The fixed tailplane of an indoor aircraft sits 400 mm behind the balance point, where each gram costs four more at the nose. Keep it under 3 g.

Measure from the middle of its front edge. It spans 344 mm. Two 3 mm booms lie on top of it, 165 mm to each side. Outside each boom stands a rail, from 166.5 to 169.5 mm out, whose tab reaches down through the tailplane from 14 to 34 mm aft. The elevator's hinge axis is 62 mm aft, in the underside, with a 1 mm gap centred on it; hinge tape covers 6 mm ahead of the axis. The elevator's servo lies on top, 4.5 to 17.5 mm to one side and 37 to 59 mm aft. Film will close the underside, and two 1.5 mm carbon tubes cross below it, 5 and 43 mm aft.

Tailplane and elevator together feel about 0.6 N of air load. Three a year.

Mass rules here. A full sheet of 1.5 mm foam at 0.15 g/cm³ would weigh 4.8 g. I cut six openings of 43.7 × 46 mm by laser, which takes out 2.7 g and leaves about 2. The film restores the surface, and the crossing tubes carry the bending.

What remains follows the neighbours. The middle is solid for 18 mm to each side, as a seat for the servo. The outer 13 mm at each end have no opening, since boom and rail sit there. The rear bar is 7.5 mm wide, so the tape sticks to foam over its full width. The front bar is 8 mm wide, and 5 mm ribs divide the openings, whose corners have a 4 mm radius.

The rear edge stops at 61.5 mm, half the gap ahead of the hinge. An open notch at each end, 20.2 mm long, takes the rail's tab and places the tailplane while the glue sets.

CAD program (FreeCAD, mm):

```python
"""Tailplane."""

import FreeCAD as App
import Part
from FreeCAD import Vector

THIN = 1.5
GLUE = 0.1
TAB_PLAY = 0.2
BOOM_X = 165
TAIL_BOOM_D = 3
GAP = 1
ELEVATOR_Y = 678
TAIL_Y, TAIL_SPAN = 616, 344
TAIL_BAYS = (18, 159, 3, 8, 54)
FRAME_RIB = 5
RAIL_TAB = (14, 20)
SIDES = (1, -1)  # port, starboard


def bays(inner, outer, count, front, back):
    """The openings of a frame, to both sides of its middle."""
    pitch = (outer - inner + FRAME_RIB) / count
    width = pitch - FRAME_RIB
    openings = []
    for s in SIDES:
        for i in range(count):
            x = s * (inner + outer) / 2 + (i - (count - 1) / 2) * pitch
            opening = Part.makeBox(width, back - front, 2 * THIN, Vector(x - width / 2, front, -THIN))
            corners = [e for e in opening.Edges if e.BoundBox.ZLength > THIN]
            openings.append(opening.makeFillet(4, corners))
    return openings


tailplane = Part.makeBox(TAIL_SPAN, ELEVATOR_Y - GAP / 2 - TAIL_Y, THIN, Vector(-TAIL_SPAN / 2, 0, -THIN / 2))

notch_x = TAIL_SPAN - 2 * BOOM_X - TAIL_BOOM_D + GLUE
notch_y = RAIL_TAB[1] + TAB_PLAY
notches = [
    Part.makeBox(
        notch_x,
        notch_y,
        2 * THIN,
        Vector(s * TAIL_SPAN / 2 - notch_x / 2, RAIL_TAB[0] + RAIL_TAB[1] / 2 - notch_y / 2, -THIN),
    )
    for s in SIDES
]

result = tailplane.cut(notches + bays(*TAIL_BAYS))
Part.show(result)
```
